Current has to pass from a fixed terminal to a moving one in each pole of a circuit breaker: 1250 A continuously, and 25 kA for 4 s. Please design the flexible conductor.

The datum is the top of the fixed terminal's pad, on the vertical axis of the moving stem. The pad reaches from 14 to 58 mm in front of the axis and is 56 mm wide. Two M8 screws come up through it, 34 mm in front of the axis and 28 mm apart, into a clamp plate that lies on the conductor from 24 to 44 mm. The stem's lower end, Ø36, is 56 mm above the datum with the contacts open, and rises 20 mm as they close. An M16 stud on the axis clamps the conductor against it from below.

Everything sits in an epoxy bore of Ø160 about the same axis, with slow air through it. The conductor must not hold back the stem, which moves at over 1 m/s. Keep the current density to 2.5 A/mm² at most. 1200 a year.

At 2.5 A/mm², 1250 A needs 500 mm² of copper, here 50 × 10 mm. A solid strip of that size wouldn't follow the stem, so it is made of a hundred soft foils, 0.1 mm each. In the same bend a foil strains a hundredth as much as the solid strip.

The foils are laid up over a former and pressure welded at the ends only, so that they slide on each other in the bow. The welded ends are drilled and silver plated.

A fault of 25 kA gives 50 A/mm². The stem may already be at 115 °C, and the copper with it, so its resistivity averages 2.6·10⁻⁵ Ω·mm during the fault. In 4 s it heats the copper by 50² × 4 × 2.6·10⁻⁵ / 0.00345 = 75 K, to 190 °C.

The bow is a half circle, 28 mm in outer radius, which spans the 56 mm from pad to stem. Its corners come within 3.8 mm of the bore. The upper end has a Ø17 hole for the stud; the lower one has two of Ø9, 28 mm apart, for screws through the pad.

The part in build123d (millimetres):

```python
"""Flexible link. A hundred copper foils, welded together under the two clamps and loose in the bow; drawn as the room that they fill"""

from build123d import *

ledge_top = 370
stem_end = 444
link_t = 10
link_w = 50
link_screws = [(34, -14), (34, 14)]
link_bow_x = 44
link_ends = (23, -22)
terminal_t = 18
X, Y, Z = Vector(1, 0, 0), Vector(0, 1, 0), Vector(0, 0, 1)


def across(axis, at):
    return {"X": Plane.YZ.offset(at), "Y": Plane.XZ.offset(-at), "Z": Plane.XY.offset(at)}[axis]


def pad(sketch, axis, start, end, mode=Mode.ADD, draft=0):
    way = {"X": X, "Y": Y, "Z": Z}[axis] * (1 if end > start else -1)
    faces = [face if face.normal_at().dot(way) > 0 else -face for face in (across(axis, start) * sketch).faces()]
    extrude(faces, amount=abs(end - start), dir=way, taper=draft, mode=mode)


def cut(sketch, axis, start=-2000, end=2000, draft=0):
    pad(sketch, axis, start, end, Mode.SUBTRACT, draft)


def discs(d, *spots):
    with BuildSketch(mode=Mode.PRIVATE) as sketch:
        with Locations(*(spots or [(0, 0)])):
            Circle(d / 2)
    return sketch.sketch


def boxes(size, r, *spots):
    with BuildSketch(mode=Mode.PRIVATE) as sketch:
        with Locations(*(spots or [(0, 0)])):
            RectangleRounded(*size, r) if r else Rectangle(*size)
    return sketch.sketch


def oblong(u0, u1, v0, v1, r=0):
    return boxes((abs(u1 - u0), abs(v1 - v0)), r, ((u0 + u1) / 2, (v0 + v1) / 2))


def link_foils():
    r, x = (stem_end - ledge_top - terminal_t) / 2, link_bow_x
    bow = (discs(2 * r, (x, r)) - discs(2 * (r - link_t), (x, r))) & oblong(x, x + r, 0, 2 * r)
    pad(bow + oblong(link_ends[0], x, 0, link_t) + oblong(link_ends[1], x, 2 * r - link_t, 2 * r), "Y", -link_w / 2, link_w / 2)


with BuildPart() as part:
    link_foils()
    cut(discs(17), "Z")
    cut(discs(9, *link_screws), "Z", 0, link_t)

result = part.part
```
